Each rudder of a drone is turned 25 degrees both ways by a pushrod hidden within the fin, and needs a lever for it, 200 a year. The rod's M3 ball is 13 mm from the hinge axis, square to the rudder's flat face, and pulls fore and aft with up to 300 N. The rudder is a hollow shell of 0.7 mm plastic; the inner side of its flat cover is 0.9 mm from the axis, and its sloping front wall starts just behind the axis and leans aft by 33 degrees. A 2 mm plywood rib runs aft inside, beside the ball's plane, and the lever is put in through the front wall before the cover goes on.

With the ball only 13 mm from the axis, the pull is high and there is little room to anchor it. The shell can't take it, so the lever is glued to the rib.

It is a 3 mm plate of 6061-T6, laser cut, with an M3 thread for the ball's screw. The neck through the front wall is only 7 mm wide, which would give very little glue area. I therefore add a foot of 30 x 9 mm that runs aft along the rib. That makes about 250 mm² of glue, at roughly 1.2 MPa on average under 300 N.

The foot's 9 mm depth is set by the way in: it slides aft through the slot in the sloping wall, then is lifted against the rib. Round the ball the plate ends in a 4 mm radius, which keeps it small inside the fin.

The part in FreeCAD (millimetres):

```python
"""Rudder horn. The plate is drawn with x aft and y out through the rudder's flat cover, whose outer face is y = 0; the hinge axis is at (0, -1.5) and the ball at (0, -14.5)."""

import math
import FreeCAD as App
import Part
from FreeCAD import Vector


def tan(degrees):
    return math.tan(math.radians(degrees))


def sin(degrees):
    return math.sin(math.radians(degrees))


def cos(degrees):
    return math.cos(math.radians(degrees))


Z = Vector(0, 0, 1)
LID = 0.6
BOND, FILLED_BOND = 0.1, 0.15  # glue lines: between cut faces, and against a curved or free-formed face
DRAFT = 3
EDGE = 1.2  # half the thickness of a trailing edge
FOLD_Z, FIN_LEAN, FIN_TOP = 747, 13, 1116  # the fin leans outward from the fold
FIN_WEDGE = 5
FIN_RAKE = 24
RUDDER_CHORD = 108
FIN_HEEL = 3506
RUDDER_FOOT = FOLD_Z + 9
KNUCKLE = 1.5
HINGE_GAP = KNUCKLE + FILLED_BOND
HORN, HORN_TIP = 3, 4


def fin_point(z, ahead, side):
    return Vector(side * (EDGE + ahead * tan(FIN_WEDGE)) + (z - FOLD_Z) * tan(FIN_LEAN), FIN_HEEL + (z - FOLD_Z) * tan(FIN_RAKE) - ahead, z)


FIN_NORMAL = Vector(cos(FIN_LEAN), 0, -sin(FIN_LEAN))
RUDDER_HORN = 13
HORN_FOOT = (30, 9)  # of a rudder's horn, bonded along the rib inside the trough: long and deep

travel = 25  # degrees away from the lid
along = 62  # where the pushrod lies along the hinge

# the lid's outer face, x along the hinge and y aft; the rest is given in it
lid = [fin_point(z, ahead, -1) for z, ahead in ((RUDDER_FOOT, RUDDER_CHORD), (FIN_TOP, RUDDER_CHORD), (RUDDER_FOOT, 0))]
x_dir = (lid[1] - lid[0]).normalize()
z_dir = (lid[1] - lid[0]).cross(lid[2] - lid[0]).normalize()
y_dir = z_dir.cross(x_dir)

# the face opposite the lid
far = [p - lid[0] for p in (fin_point(RUDDER_FOOT, 0, 1), fin_point(FIN_TOP, 0, 1), fin_point(RUDDER_FOOT, RUDDER_CHORD, 1))]
far = [Vector(p.dot(x_dir), p.dot(y_dir), p.dot(z_dir)) for p in far]
normal = (far[1] - far[0]).cross(far[2] - far[0])

wall = math.degrees(math.atan2(FIN_NORMAL.dot(y_dir), -FIN_NORMAL.dot(z_dir)))  # angle of the fixed wall ahead of the hinge
bevel = wall + travel + DRAFT


def depth(aft):
    """z of the far face."""
    return far[0].z - ((along - far[0].x) * normal.x + (aft - far[0].y) * normal.y) / normal.z


def ridge():
    """y of the edge between bevel and far face."""
    aft = 0
    for _ in range(30):
        aft = (HINGE_GAP - (depth(aft) + KNUCKLE) * sin(bevel)) / cos(bevel)
    return aft


def face(aft):
    return max(depth(aft), (HINGE_GAP - aft * cos(bevel)) / sin(bevel) - KNUCKLE)


front, back = ridge() - 9.5, ridge() - 2.5
ball, top = Vector(0, -KNUCKLE - RUDDER_HORN, 0), -LID - BOND
roots = Vector(front, face(front) - 2.5, 0), Vector(back, face(back) - 2.5, 0)
flanks = [ball + App.Rotation(Z, turn).multVec((root - ball).normalize()) * HORN_TIP for root, turn in zip(roots, (75, -75))]

start = Vector(front, top, 0)
outline = Part.makePolygon([start, roots[0], flanks[0], ball, flanks[1], roots[1], Vector(back, top, 0), start])
tang = Part.Face(outline).extrude(Vector(0, 0, HORN))
foot = Part.makeBox(HORN_FOOT[0], HORN_FOOT[1], HORN, Vector(front, top - HORN_FOOT[1], 0))
tip = Part.makeCylinder(HORN_TIP, HORN, ball)
hole = Part.makeCylinder(3 / 2, HORN, ball)  # M3

result = tang.multiFuse([foot, tip]).removeSplitter().cut(hole)
Part.show(result)
```
